- Closes the bow end of a small underwater vehicle's hull and carries its clear dome. It comes off for service.
- Datum: the hull's end face, outward positive.
- Hull: 140 mm outside, with a 108 mm seal bore and four M4 threads on a 118 mm circle. A bulkhead stands 19 mm inside.
- Dome: 100 mm across, 92 inside, with a flange of 108 x 4 mm (3.6 to 4.4).
- Clamp ring over the dome: 142 mm outside, eight M4 clearance holes on the same circle, four of them in line with the hull's threads. Its recess is 4 mm deep and holds the dome's flange under a rubber ring that is nipped to 2.3 mm.
- A camera and its servo stand in the opening, within 43 mm of the axis.
- Water outside at 0.3 MPa, fresh or salt.
- 12 a year.

The ring must seal twice, to the hull and to the dome, and let both come off together. I turn it from acetal, which doesn't corrode and needs no coating.

An 18 mm spigot carries two 103 x 2.5 O-rings, squeezed 20%, and stops 1 mm short of the bulkhead. The 142 mm flange bears on the hull's end, so the water's 0.3 x 9,160 = 2.7 kN never reaches the screws. Where that force crosses from the dome's seat to the flange, 7.7 mm of acetal shears at about 1.1 MPa.

The dome's flange drops into a recess 2.3 mm deep, the depth that the nipped rubber ring needs. Under it a face groove takes a 2 mm cord. The groove's inner wall is 96 mm across, and outside pressure pushes the cord against it. The 90 mm bore clears the servo.

Four holes are tapped for the dome's screws and four are clear for the hull's, so ring and dome lift off as one unit.

The model, in CadQuery:

```python
"""End ring."""

import cadquery as cq

CLEAR = {2: 2.4, 2.5: 2.9, 3: 3.4, 4: 4.5, 6: 6.6}
SQUEEZE, GLAND = 0.8, 1.3  # depth and width of an O-ring groove, in cords
SLIP = 0.1  # play of a spigot in its seat
LEAD_IN = 0.4
INSERT_BORE = 108
RING_D, RING_T, RING_BORE, RING_SPIGOT = 142, 10, 90, 18
RING_ORING, RING_GROOVES = (103, 2.5), (-12, -6)
BOLT_R = 59
DOME_FLANGE = 108
DOME_ORING = (96, 2)
NIP_GAP = 2.3
DOME_FLOOR, DOME_RECESS = RING_T - NIP_GAP, DOME_FLANGE + 0.3


def section(*corners):
    """Half section of a round piece, from (diameter, z) corners."""
    return cq.Workplane("XZ").polyline([(d / 2, z) for d, z in corners]).close()


def groove(bore, z, cord):
    """Corners of an O-ring groove in a spigot, with z rising."""
    top, root, half = bore - SLIP, bore - 2 * SQUEEZE * cord, GLAND * cord / 2
    return (top, z - half), (root, z - half), (root, z + half), (top, z + half)


def spigot(bore, length, cord, *grooves):
    """Corners of a sealed spigot, from its lead-in to its shoulder at z = 0."""
    d = bore - SLIP
    return (d - 1, -length), (d, 1.4 - length), *[c for z in grooves for c in groove(bore, z, cord)], (d, 0)


bore, cord = DOME_ORING
ring = section(
    (RING_BORE, -RING_SPIGOT),
    *spigot(INSERT_BORE, RING_SPIGOT, RING_ORING[1], *RING_GROOVES),
    (RING_D - 1, 0),
    (RING_D, 0.5),
    (RING_D, RING_T),
    (DOME_RECESS + 2 * LEAD_IN, RING_T),
    (DOME_RECESS, RING_T - LEAD_IN),
    (DOME_RECESS, DOME_FLOOR),
    (RING_BORE, DOME_FLOOR),
).revolve(360, (0, 0, 0), (0, 1, 0))

# the dome's face seal
seal = (
    cq.Workplane("XY", origin=(0, 0, DOME_FLOOR))
    .circle(bore / 2 + GLAND * cord)
    .circle(bore / 2)
    .extrude(-SQUEEZE * cord)
)
ring = ring.cut(seal)

ring = (
    ring.copyWorkplane(cq.Workplane("XY", origin=(0, 0, RING_T)))
    .polarArray(BOLT_R, 0, 360, 4)
    .hole(4)  # tapped for the dome screws
    .polarArray(BOLT_R, 45, 360, 4)
    .hole(CLEAR[4])
)

result = ring
```
